This part ties one end of a toothed belt to the carriage of a linear slide and meets the end buffer. Two per slide, 2,000 a year. Distances x are from the carriage's middle, heights from the bed.

- Carriage: end face at x = 45, above height 39, with M5 threads at y ±12.5, height 49.
- Belt: 5 mm pitch, round teeth, 30 wide, teeth down, the land between them at height 58.3. It pulls outwards with up to 900 N. A 4 mm plate presses it down from above, held by four M4 on 24 x 41 centred at x = 75.
- Buffer: 25 in diameter, centred at height 37, first touched at x = 95, up to 7 kN. After 11.5 mm of squeeze there must be a hard stop against the flat housing, before a plastic cap whose nose is at x = 107.5.
- Wiper screws reach x = 63.8 below height 39.
- The body's opening is 55 wide.

I mill it from 6061-T6, 52 mm wide to pass the opening.

The belt lies in a channel 31 mm wide, over nine full grooves of 5 mm pitch and a half one at the outer end, which cannot hold a tooth. At 900 N each of the nine teeth takes 100 N. The channel is slightly shallower than the belt, so the plate squeezes it by 0.14 mm.

The buffer sits lower than the carriage's face, so a chin reaches down to height 23 from x = 66, in front of the wiper's screws. The blow lands 3 mm below the anchor's lower edge on the carriage and tries to lever it off: 7,000 x 3 / 9 = 2.3 kN on two M5 screws. The belt, pulling 19 mm above that edge, gives 1.9 kN. Even together, 4.2 kN is well within two M5.

Two horns, 39 mm apart, pass beside the buffer and end at x = 108.5. They meet the housing after 11.5 mm of squeeze, 1 mm before the cap.

The part in FreeCAD (millimetres):

```python
"""Belt anchor. x counts from the carriage's middle, z from the body's base."""

import math
import FreeCAD as App
import Part
from FreeCAD import Vector

AXIS_Z = 35
SLIDER_X = 45
CLAMP_THREAD = 9.5
NOSE_X = 107.5
PITCH = 5
MAIN_FORM = dict(pitch=PITCH, back=1.17, land=0.57, root=3.1, waist=2.9, height=2.06)
PULLEY_OD = 46.6
ANCHOR_X, ANCHOR_Z, ANCHOR_W, CHIN_X, CHIN_Z = 95, 40, 52, 66, 23  # the chin reaches down in front of the wiper, to meet the buffer
ANCHOR_BOLT_Y, ANCHOR_BOLT_Z, ANCHOR_GRIP = 12.5, 49, 27
HORN_X, HORN_GAP = NOSE_X + 1, 39  # two horns beside the buffer meet the housing before the carriage cap can
LAND_Z = AXIS_Z + PULLEY_OD / 2
ANCHOR_TOP = round(LAND_Z + MAIN_FORM["land"] + MAIN_FORM["back"] - 0.1, 1)  # the plate squeezes the belt
ANCHOR_GROOVES = [50 + k * PITCH for k in range(10)]
ANCHOR_GROOVE = (35, 3.3, 2.2)
ANCHOR_CHANNEL = 31
CLAMP_X = 75
CLAMP_SCREWS = [(s * 12, t * 20.5) for s in (-1, 1) for t in (-1, 1)]  # the plate's four M4, counted from CLAMP_X, beside the belt
THREAD_PITCH = {3: 0.5, 4: 0.7, 5: 0.8, 6: 1}
CLEARANCE = {3: 3.4, 4: 4.5, 5: 5.5, 6: 6.6}
CAP_HEAD = {3: (5.5, 2.5), 4: (7, 3), 5: (8.5, 4), 6: (10, 5)}  # ISO 4762: head, key
DOWN = Vector(0, 0, -1)


def bore(d, depth, place, direction=DOWN):
    return Part.makeCylinder(d / 2, depth, place, direction)


def drilled(d, depth, place):
    """A blind hole with the point of a 140 degree drill."""
    point = Part.makeCone(d / 2, 0, d / 2 * math.tan(math.radians(20)), place + DOWN * depth, DOWN)
    return bore(d, depth, place).fuse(point)


def tap_drill(size):
    return round(size - THREAD_PITCH[size], 1)


def pilot_depth(size, depth):
    return depth + 3 * THREAD_PITCH[size]


def tapped(size, depth, place):
    return bore(size, depth, place).fuse(drilled(tap_drill(size), pilot_depth(size, depth), place))


def span(x, y, z):
    """A block between the given limits."""
    return Part.makeBox(abs(x[1] - x[0]), abs(y[1] - y[0]), abs(z[1] - z[0]), Vector(min(x), min(y), min(z)))


def slot(x, z, length, width, height):
    """An upright slot with round ends, long in y."""
    r = width / 2
    y = length / 2 - r
    a, b = Vector(x + r, -y, z), Vector(x + r, y, z)
    c, d = Vector(x - r, y, z), Vector(x - r, -y, z)
    wire = Part.Wire([
        Part.LineSegment(a, b).toShape(),
        Part.Arc(b, Vector(x, length / 2, z), c).toShape(),
        Part.LineSegment(c, d).toShape(),
        Part.Arc(d, Vector(x, -length / 2, z), a).toShape(),
    ])
    return Part.Face(wire).extrude(Vector(0, 0, height))


length, width, depth = ANCHOR_GROOVE
outline = [(SLIDER_X, ANCHOR_Z), (CHIN_X, ANCHOR_Z), (CHIN_X, CHIN_Z), (HORN_X, CHIN_Z), (HORN_X, ANCHOR_TOP), (SLIDER_X, ANCHOR_TOP)]
points = [Vector(x, -ANCHOR_W / 2, z) for x, z in outline]
anchor = Part.Face(Part.makePolygon(points + points[:1])).extrude(Vector(0, ANCHOR_W, 0))
anchor = anchor.cut(span((ANCHOR_X, HORN_X), (-HORN_GAP / 2, HORN_GAP / 2), (CHIN_Z, ANCHOR_TOP)))
anchor = anchor.cut(span((SLIDER_X, ANCHOR_X), (-ANCHOR_CHANNEL / 2, ANCHOR_CHANNEL / 2), (LAND_Z, ANCHOR_TOP)))
for x in ANCHOR_GROOVES:
    anchor = anchor.cut(slot(x, LAND_Z - depth, length, width, 2 * depth))
for x, y in CLAMP_SCREWS:
    anchor = anchor.cut(tapped(4, CLAMP_THREAD, Vector(CLAMP_X + x, y, ANCHOR_TOP)))
for s in (-1, 1):
    place = Vector(ANCHOR_X, s * ANCHOR_BOLT_Y, ANCHOR_BOLT_Z)
    anchor = anchor.cut(bore(CLEARANCE[5], ANCHOR_X - SLIDER_X, place, Vector(-1, 0, 0)))
    anchor = anchor.cut(bore(CAP_HEAD[5][0] + 1, ANCHOR_X - SLIDER_X - ANCHOR_GRIP, place, Vector(-1, 0, 0)))

result = anchor.removeSplitter()
Part.show(result)
```
